Three slot sensors tell an axis's controller where its slider is, and something on the slider must break their beams, without touching, in 400 axes a year that run indoors at 500 mm/s. Heights are from the table and y from the screw: the slider's side face is at y −35 with M3 threads 11 mm apart at z 47, centred on the slider, and the sensors' 5 mm slots centre on y −35.5 and are open from z 26.5 up to 34.5. The two limit beams stand 113 mm either side of mid-travel and must trip when the slider is 103 mm from it, and fixed screw heads in line with the slots reach z 25.7.

The trip point fixes the length: a beam at 113 mm that must break at 103 mm needs a flag reaching 10 mm each way, so it is 20 mm long.

A flat blank of 1 mm stainless 304 is opaque, stiff enough and needs no coating. Laser cutting gives outline and holes together, and tumbling takes off the burrs. Bolted flat to the side face, it lies from y −35 to −36, in the middle of the slots with 2 mm of air on each side. No bend is needed.

It hangs down to z 28, which puts 6.5 mm of it in the slot, 1.5 mm above the slot's floor and 2.3 mm above the screw heads. The top is at z 52, 5 mm above the two 3.4 mm holes. Corners are rounded to 1 mm.

The model, in OpenSCAD:

```openscad
// Sensor flag, drawn lying flat: x runs along the axis from the slider's middle, y is the height from the table, and z = 0 lies on the slider's side face.

$fn = 96;

FLAG_L = 20;
FLAG_T = 1;
FLAG_Z = [28, 52];
FLAG_SCREW_PITCH = 11;
FLAG_SCREW_Z = 47;
CLEARANCE = 3.4;  // M3
CORNER_R = 1;
eps = 0.01;

FLAG_SCREWS = [for (side = [-1, 1]) [side * FLAG_SCREW_PITCH / 2, FLAG_SCREW_Z]];

module rounded_rectangle(size, r) {
    offset(r) offset(delta = -r) square(size, center = true);
}

module flag() {
    linear_extrude(FLAG_T)
        translate([0, (FLAG_Z[0] + FLAG_Z[1]) / 2])
            rounded_rectangle([FLAG_L, FLAG_Z[1] - FLAG_Z[0]], CORNER_R);
}

difference() {
    flag();

    // flag screws
    for (p = FLAG_SCREWS)
        translate([p[0], p[1], -eps])
            cylinder(d = CLEARANCE, h = FLAG_T + 2 * eps);
}
```
